The header is the fixed band over a delivery robot's two rear doors, between the steel roof and the moulded cap. Datum: robot's centre line, x toward the rear, heights from the roof's top face.

- The cap's lower edge is at 36 mm. There the body ends at x 207, is 440 wide and has 52 mm corners.
- Side frames end at x 155 on both sides.
- The doors' upper edges pass 3 mm below the roof's top face.
- The roof offers M4 threads at x 188, y 0 and ±90.
- The roof ends at x 198 and y ±180, with 10 mm corners. At each hinge screw a round-ended ear, 18 mm wide, reaches out to y ±215.
- Door locks, spacers and a speaker stand on the roof, up to x 179 and within y ±62. Two access holes lie at (169.5, ±135).
- Hinge screws stand on the roof at (167, ±206), heads 9.5 wide and 2.75 high.
- A blow on the stop button above can press 190 N onto its upper edge.
- 2,000 a year.

The visible face must match moulded neighbours in colour and curve, so the header is moulded in ABS with a 3 mm wall. It is an upright band that wraps both rear corners, with a flange at its foot, and it draws straight up and down without slides.

The wall leans 0.6° for the mould. I let it reach the body's true size at the top, where it meets the cap and a step would show. At the foot it is 0.4 mm smaller, above the shadow gap of the doors.

The flange lies on the roof and takes three M4 screws through 4.5 mm holes. It is cut away as far as x 180 and y ±150, which clears the locks, spacers and access holes. At each end a 12 mm hole drops over the hinge screw's head.

The ends stop 0.5 mm short of the side frames. The blow from above presses the wall itself with only 190 / (50 × 3) = 1.3 MPa, spread over 50 mm. But the wall stands outside the roof's edge, so the blow also bends the flange. At the corner it acts up to 11 mm beyond the line from the ear to the roof's corner, where the flange is 58 mm wide: 190 × 11 / (58 × 3² / 6) = 24 MPa, without the help of the upright wall. ABS yields at about 40 MPa, so it holds.

CAD program (build123d, mm):

```python
"""Header. z = 0 is the floor under the robot; the roof's top face lies at z = 783."""

import math
from functools import cache
from build123d import *

SIDES = (-1, 1)
WALL = 3
LEAST_DRAFT = 0.6  # upright faces of the covers lean by this
SEAM = 0.5
BODY_Y, BODY_REAR, BODY_R = 220, 207, 52
CORNER_X = BODY_REAR - BODY_R
CAP_Z = 819
SHEET_T = 2
CLEAR = {3: 3.4, 4: 4.5, 5: 5.5, 6: 6.6}
ROOF_Z = 781
ROOF_TOP = ROOF_Z + SHEET_T
HINGE = (167, 206)
HEADER_SCREWS = [(188, y) for y in (-90, 0, 90)]


def tan(degrees):
    return math.tan(math.radians(degrees))


def both_sides(points):
    return [(x, side * y) for x, y in points for side in SIDES]


def outline(points, radii=0, plane=Plane.XY):
    """A polygon on a plane, with one corner radius or one for each corner."""
    with BuildSketch(plane) as sketch:
        with BuildLine():
            Polyline(*points, close=True)
        make_face()
        for point, radius in zip(points, radii if isinstance(radii, list) else [radii] * len(points)):
            if radius:
                fillet(sketch.vertices().sort_by_distance((*point, 0))[0], radius)
    face = sketch.sketch.face()
    return face if face.normal_at().dot(plane.z_dir) > 0 else -face


def plan(x0, x1, y, radii, z=0):
    """A rounded rectangle at height z, from x0 to x1 and y to each side; radii is one size, or (at x0, at x1)."""
    r0, r1 = radii if isinstance(radii, tuple) else (radii, radii)
    return outline([(x0, -y), (x1, -y), (x1, y), (x0, y)], [r0, r1, r1, r0], Plane.XY.offset(z))


def block(x0, x1, y0, y1, z0, z1):
    return Solid.make_box(abs(x1 - x0), abs(y1 - y0), abs(z1 - z0), Plane((min(x0, x1), min(y0, y1), min(z0, z1))))


def pin(at, along, d, length, draft=0):
    """A round pin from a point, which narrows by its draft."""
    place = Plane(origin=at, z_dir=along)
    return Solid.make_cone(d / 2, d / 2 - length * tan(draft), length, place) if draft else Solid.make_cylinder(d / 2, length, place)


def lofted(sections):
    with BuildPart() as part:
        loft(sections, ruled=True)
    return part.part


def bores(points, d, plane=Plane.XY, depth=12):
    """Cutters for holes at points of a plane, reaching to both sides of it."""
    return [pin(plane.from_local_coords((*point, -depth)), plane.z_dir, d, 2 * depth) for point in points]


def opening(x0, x1, y0, y1, radius, plane=Plane.XY, depth=6):
    """A cutter for a window with round corners."""
    return Solid.extrude(outline([(x0, y0), (x1, y0), (x1, y1), (x0, y1)], radius, plane.offset(-depth)), plane.z_dir * 2 * depth)


@cache
def rear_form(wall, z0, z1, draft=0, true_at=0):
    """The body's rounded rear end between two heights. A draft narrows it upward, and it has the body's size at true_at."""
    insets = [(wall + (z - true_at) * tan(draft), z) for z in (z0, z1)]
    sections = [plan(CORNER_X - 40 + wall, BODY_REAR - i, BODY_Y - i, (0, BODY_R - i), z) for i, z in insets]
    return lofted(sections) if draft else Solid.extrude(sections[0], (0, 0, z1 - z0))


def header_form(wall):
    return rear_form(wall, ROOF_TOP + wall, CAP_Z + 5 + wall, -LEAST_DRAFT, CAP_Z)


def rear_extent(z0, z1):
    return block(CORNER_X + SEAM, 400, -400, 400, z0, z1)


floor = Plane.XY.offset(ROOF_TOP)
with BuildPart() as part:
    add(header_form(0))
    add(header_form(WALL), mode=Mode.SUBTRACT)
    add(rear_extent(ROOF_TOP, CAP_Z), mode=Mode.INTERSECT)
    add([opening(CORNER_X - 20, 180, -150, 150, 12, floor), *bores(HEADER_SCREWS, CLEAR[4], floor), *bores(both_sides([HINGE]), 12, floor, 4)], mode=Mode.SUBTRACT)

result = part.part
```
